- Datum: elbow axis and the seam with the front half; distances run toward the wrist.
- This is the rear half of a robot's forearm. It holds the elbow drive and the hand.
- Drive: 24.7 mm wide, 32 deep, with a 13 mm boss on the axis. M2 threads at ±10.25 across, 29 along, on a land 14.5 behind the seam.
- Elbow fork: cheeks 38.8 mm apart, end wall 21.5 from the axis; 90° swing each way.
- Hand: a tenon 35.4 x 32 mm enters from 66 to 47.6. Its back wall has 7.9 mm holes at ±7 across, 56.6 along.
- Front half: 4.4 mm posts on those hole centres, ending 7.5 in front of the seam, with pilot holes for 2.2 x 9.5 tapping screws.
- A lead of three 1.3 mm cores runs down beside the drive.
- Worst load: hand jammed at drive stall, 16 N at 116 mm.
- Make 20,000 a year, glossy white.

A jammed hand puts 16 N x 0.059 m = 0.94 N m on the wrist. Over two holes 14 mm apart that is 67 N each.

I let the closing screws' posts pin the hand. They are hollow and taper from 7.6 mm across at the tenon's back wall, which they pass with 0.15 mm of play a side, to 6.9 at their ends, 8.5 mm in front of the seam. At that wall their ring of about 26 mm² sees roughly 2.6 MPa of shear, which suits moulded ABS. The two screws thus close the forearm and hold the hand at once.

The shell is 2 mm thick, 18.2 mm deep, and rounded with radius 19.5 about the elbow, which leaves 2 mm to the fork's end wall. The wrist end is open for the tenon.

The drive is screwed to this half alone, so it stays put while hand and front half are added. Ribs beside it have slots 1.1 mm wide that pinch the 1.3 mm cores. They also reach the drive's flanks and locate it.

CAD program (CadQuery, mm):

```python
"""Forearm back. The origin lies on the elbow axis, in the seam; the wrist is toward -y.
The half is drawn toward +z and mirrored at the end, so that its back faces -z."""

import math
import cadquery as cq

FOREARM = 66
WALL = 2
DRAFT, CORE_DRAFT = 2, 0.75  # outer faces; bosses, holes and seats. Ribs have 0.6
LEAD_IN = 0.4
BOSS_D = 4.4  # for 2.2 tapping screws
WELL_BOSS_D, WELL_D, CLEAR_D = 7, 4.5, 2.4  # sunk heads of M2 and 2.2 screws
SPIGOT, TAPPER_SEAT = 1, 3  # a boss enters its mate so far; the screw's head bears here
CORE_D = 1.3
LEAD_W, LEAD_NOTCH = 3 * CORE_D, 2.7  # a servo lead's width, and half the height of its notch
GRIP, GRIP_T, GRIP_MOUTH = CORE_D - 0.2, 1.15, 1  # a slot that pinches a lead, the rib that has it, and its lead-in
SERVO_W = 24.7
SERVO_NOSE = SERVO_W / 2
SERVO_FACE = 16
SERVO_LAND = 14.5
SERVO_HOLES = [(-10.25, -29), (10.25, -29)]  # M2, on both lands
SERVO_SEAT = 16.3
SERVO_BOSS_D = 13
SERVO_PLAY = 0.2
CASE_HALF = SERVO_FACE + SERVO_PLAY + WALL  # a shell round a servo
CHEEK_IN = CASE_HALF + 1.2  # inner face of every fork
FLANK_GRIP = 14.3
GRIP_Z = 4
FOREARM_RIBS = (-10, -21)
FOREARM_R = 19.5
FOREARM_EDGE = 8
WRIST_GAP = 1.6
FOREARM_OUTLINE = [(0, 0, FOREARM_R), (0, -FOREARM - 25, 20.3)]
WRIST_PINS = [(-7, 11), (7, 11)]
HAND_JOIN = 8.5


def belt(circles, inset=0.0):
    """The outline of a belt drawn round two circles (x, y, radius) on the y axis, moved in by inset."""
    (_, ya, ra), (_, yb, rb) = circles
    ny = (rb - ra) / (ya - yb)
    nx = math.sqrt(1 - ny**2)
    ra, rb = ra - inset, rb - inset
    return (
        cq.Workplane("XY")
        .moveTo(ra * nx, ya + ra * ny)
        .threePointArc((0, ya + ra), (-ra * nx, ya + ra * ny))
        .lineTo(-rb * nx, yb + rb * ny)
        .threePointArc((0, yb - rb), (rb * nx, yb + rb * ny))
        .close()
    )


def oblong(x0, x1, y0, y1, r):
    """A rectangle with round corners."""
    return (
        cq.Sketch()
        .push([((x0 + x1) / 2, (y0 + y1) / 2)])
        .rect(x1 - x0, y1 - y0)
        .reset()
        .vertices()
        .fillet(r)
        .reset()
    )


def pad(outline, z0, z1, draft=CORE_DRAFT):
    """An outline at z0, drawn up to z1 with draft."""
    return cq.Workplane("XY", origin=(0, 0, z0)).placeSketch(outline).extrude(z1 - z0, taper=draft)


def turned(profile, at=(0, 0)):
    """A solid of revolution about z from (radius, z) points."""
    return (
        cq.Workplane("XZ", origin=(at[0], at[1], 0))
        .polyline(profile)
        .close()
        .revolve(360, (0, 0, 0), (0, 1, 0))
    )


PIN_TAPER = math.tan(math.radians(CORE_DRAFT))


def boss(at, d, z0, z1=70):
    """A round boss that is d across at its free end z0."""
    return turned([(0, z0), (d / 2, z0), (d / 2 + abs(z1 - z0) * PIN_TAPER, z1), (0, z1)], at)


def well(at, z0, seat, top=70, d=WELL_D, clear=CLEAR_D):
    """A screw's clearance hole from z0 to its seat, and the well of its head."""
    return turned([(0, z0 - 0.1), (clear / 2, z0 - 0.1), (clear / 2, seat), (d / 2, seat),
                   (d / 2 + (top - seat) * PIN_TAPER, top), (0, top)], at)


def socket(at, z):
    """The recess in a boss's end z that takes the boss of the other half."""
    return turned([(0, z - 1), (BOSS_D / 2 + 0.3, z - 1), (BOSS_D / 2 + 0.1, z + SPIGOT), (0, z + SPIGOT)], at)


def rib(x0, x1, y0, y1, z0=0, z1=40, draft=0.6):
    """A rib that hangs from z1 and has its given size at its free end z0."""
    grow = (z1 - z0) * math.tan(math.radians(draft))
    outline = oblong(x0 - grow, x1 + grow, y0 - grow, y1 + grow, 0.4 + grow)
    return pad(outline, -z1, -z0, draft).mirror("XY")


def grip_slot():
    """The slot that pinches a lead which runs along y through the origin; it is pressed in from -z."""
    half, r = LEAD_W / 2 + 0.1, GRIP / 2
    side = [(r - half * PIN_TAPER, half), (r + half * PIN_TAPER, -half), (r + LEAD_IN, -half - GRIP_MOUTH - 0.2)]
    return (
        cq.Workplane("XZ")
        .polyline(side[::-1] + [(-x, z) for x, z in side])
        .close()
        .extrude(1.5, both=True)
    )


def lead_grip(x0, x1, root=40):
    """Strain relief: a rib from x0 to x1 with such a slot."""
    return rib(x0, x1, -GRIP_T / 2, GRIP_T / 2, -LEAD_W / 2 - GRIP_MOUTH, root).cut(grip_slot())


def side_grips(x, y):
    """A lead's grip on each side wall of an arm. At FLANK_GRIP they reach the servo's flanks, and locate it."""
    grip = lead_grip(SERVO_NOSE + SERVO_PLAY - FLANK_GRIP, 15)
    return [
        grip.translate((x, y, GRIP_Z)),
        grip.rotate((0, 0, 0), (0, 0, 1), 180).translate((-x, y, GRIP_Z)),
    ]


def forearm_skin(inset=0.0):
    return (
        belt(FOREARM_OUTLINE, inset)
        .extrude(CASE_HALF - inset, taper=DRAFT)
        .faces(">Z")
        .edges()
        .fillet(FOREARM_EDGE - inset)
        .intersect(pad(oblong(-40, 40, -FOREARM - inset, 40, 5), 0, 30))
    )


FOREARM_SCREWS = [(x, y - FOREARM - WRIST_GAP) for x, y in WRIST_PINS]

# the hollow, less the bosses and ribs that stand in it
cavity = forearm_skin(WALL)
for at in SERVO_HOLES:
    cavity = cavity.cut(boss(at, WELL_BOSS_D - 0.4, SERVO_LAND))
for at in FOREARM_SCREWS:
    cavity = cavity.cut(boss(at, WELL_BOSS_D, -HAND_JOIN))
for y in FOREARM_RIBS:
    for grip in side_grips(FLANK_GRIP, y):
        cavity = cavity.cut(grip)

arm = forearm_skin().cut(cavity)

# the wrist's bosses reach beyond the seam
for at in FOREARM_SCREWS:
    arm = arm.union(boss(at, WELL_BOSS_D - 0.1, -HAND_JOIN, 0))

# the lead's notch at the elbow, which runs out through the parting plane
arm = arm.cut(pad(oblong(-6.5, 6.5, FOREARM_R - 5, FOREARM_R + 3, 1), -2, LEAD_NOTCH))

# a bore for the servo's own boss, and its two screws
r = SERVO_BOSS_D / 2 + SERVO_PLAY / 2
arm = arm.cut(turned([(0, SERVO_FACE), (r + 0.6, SERVO_FACE), (r, SERVO_FACE + 0.6), (r, CHEEK_IN), (0, CHEEK_IN)]))
for at in SERVO_HOLES:
    arm = arm.cut(well(at, SERVO_LAND, SERVO_SEAT))

# sockets and screw holes at the wrist
for at in FOREARM_SCREWS:
    arm = arm.cut(socket(at, -HAND_JOIN)).cut(well(at, -HAND_JOIN, -HAND_JOIN + TAPPER_SEAT))

result = arm.mirror("XY")
```
